This is the guide column for a lifting carriage, 150 a year. It stands on a deck plate and ends under a flange plate 2,475 mm higher.

Eight polyurethane wheels, 80 mm across with 40 mm treads, run on four flat vertical faces. The faces lie 60 mm from the mast's axis, at 45 degrees to the machine's front. The treads run between 15 and 55 mm from each face's middle, toward the left and right corners. A wheel presses with up to 1.6 kN standing, more in a reversal.

A counterweight of 106 mm square plates travels inside; its guides will be cut to suit. At 2,197 mm above the deck, a key must reach two screws with 13 mm heads from behind, 20.5 mm either side of the axis. The parked counterweight's underside rests at 1,897 mm on a 10 mm bar, passed through from front to back.

Four flat faces and a hollow core describe a square tube. I saw it from 120 x 4 mm cold-formed steel, 2,475 mm long. The 112 mm bore leaves 3 mm round the counterweight's plates. S235 welds readily to the deck and flange; the mast is straightened after welding, then painted.

The wheels press on a thin wall. I estimate its bending stress at under 100 MPa, to be tested, against a yield of 235 MPa.

Access comes from four 25 mm holes, drilled square to the faces. Key and bar pass at 45 degrees, so each hole's clear width is (25 - 4) x 0.707 = 14.8 mm. That passes the 13 mm heads and the bar. The holes sit 29 mm from the face's middle, on the half that the wheels don't touch. The lower pair is centred at 1,899 mm, so the bar lies on the holes' lower edges.

The model, in FreeCAD:

```python
"""Mast. It stands on the deck at z = 0, drawn with its faces square to x and y; the machine's front lies toward the corner at +x, -y."""

import math
import FreeCAD as App
import Part
from FreeCAD import Vector

SIDES = (-1, 1)
X = Vector(1, 0, 0)
Y = Vector(0, 1, 0)
BASE_TOP = 72
COLUMN_TOP = 2738
HEAD_T = 10
HEAD_TOP = COLUMN_TOP + HEAD_T
MAST = 120
MAST_WALL = 4
MAST_R = 8
DECK_Z, DECK_T, MAST_GAP = 245, 8, 1.6  # the gap is over the flange plate, and washers picked to suit fill it
MAST_Z, MAST_TOP = DECK_Z + DECK_T, COLUMN_TOP - MAST_GAP - DECK_T
MAST_HOLE = 25
PARKING_BAR = 10
BELT_PITCH = 10
PULLEY_TEETH = 44
PULLEY_R = PULLEY_TEETH * BELT_PITCH / (2 * math.pi)
REDUCER_AXIS = 60
DRIVE_Z = BASE_TOP + REDUCER_AXIS
RISER = (190, 40, 30)
SHIM_T = 8
PILLOW_H = 36.5
PILLOW_Z = HEAD_TOP + RISER[2] + SHIM_T
HEAD_Z = PILLOW_Z + PILLOW_H
BELT_RUN, BELT_TEETH = HEAD_Z - DRIVE_Z, 581
BELT_STEP = 2 * (BELT_RUN + math.pi * PULLEY_R) / BELT_TEETH  # pitch of the toothed belt that carries the counterweight, as fitted: stretched by 11 mm in all
TUBE_Z = 675
GRIP = (57, 160)
GRIP_SCREWS = (41, 110)
WEIGHT_T = 15
WEIGHTS = 15
GUIDE_T = 10
HANGER = (20, 100, GRIP[1] / 2)
TEETH_BETWEEN = 275
HANGER_Z = 2 * HEAD_Z - TUBE_Z + math.pi * PULLEY_R - TEETH_BETWEEN * BELT_STEP  # the hanger joins the counterweight to that belt; this is its middle while parked
STACK_TOP = HANGER_Z - HANGER[2] / 2 - GUIDE_T
STACK_Z = STACK_TOP - WEIGHTS * WEIGHT_T


def holes(d, points, way, depth=20):
    """Plain holes that reach depth to either side of each point."""
    return [Part.makeCylinder(d / 2, 2 * depth, Vector(*p) - way * depth, way) for p in points]


def rounded_bar(width, radius, length):
    """A square bar about the z axis, standing on z = 0, with its long edges rounded."""
    bar = Part.makeBox(width, width, length, Vector(-width / 2, -width / 2, 0))
    return bar.makeFillet(radius, [e for e in bar.Edges if e.BoundBox.ZLength > length / 2])


HANGER_SCREWS = [(s * GRIP_SCREWS[0] / 2, (GRIP_SCREWS[1] - HANGER[2]) / 2) for s in SIDES]

half, across = MAST / 2, (MAST - MAST_WALL) / 2 - GRIP_SCREWS[0] / math.sqrt(2)  # in line with the hanger's screws, and clear of the rollers' tracks
screws, bar = HANGER_Z + HANGER_SCREWS[0][1] - MAST_Z, STACK_Z - GUIDE_T - PARKING_BAR + MAST_HOLE / 2 - MAST_Z
mast = rounded_bar(MAST, MAST_R, MAST_TOP - MAST_Z)
mast = mast.cut(rounded_bar(MAST - 2 * MAST_WALL, MAST_R - MAST_WALL, MAST_TOP - MAST_Z))
mast = mast.cut(holes(MAST_HOLE, [(-across, half, screws), (-across, half, bar)], Y, MAST_WALL))
mast = mast.cut(holes(MAST_HOLE, [(-half, across, screws), (half, -across, bar)], X, MAST_WALL))

result = mast
Part.show(result)
```
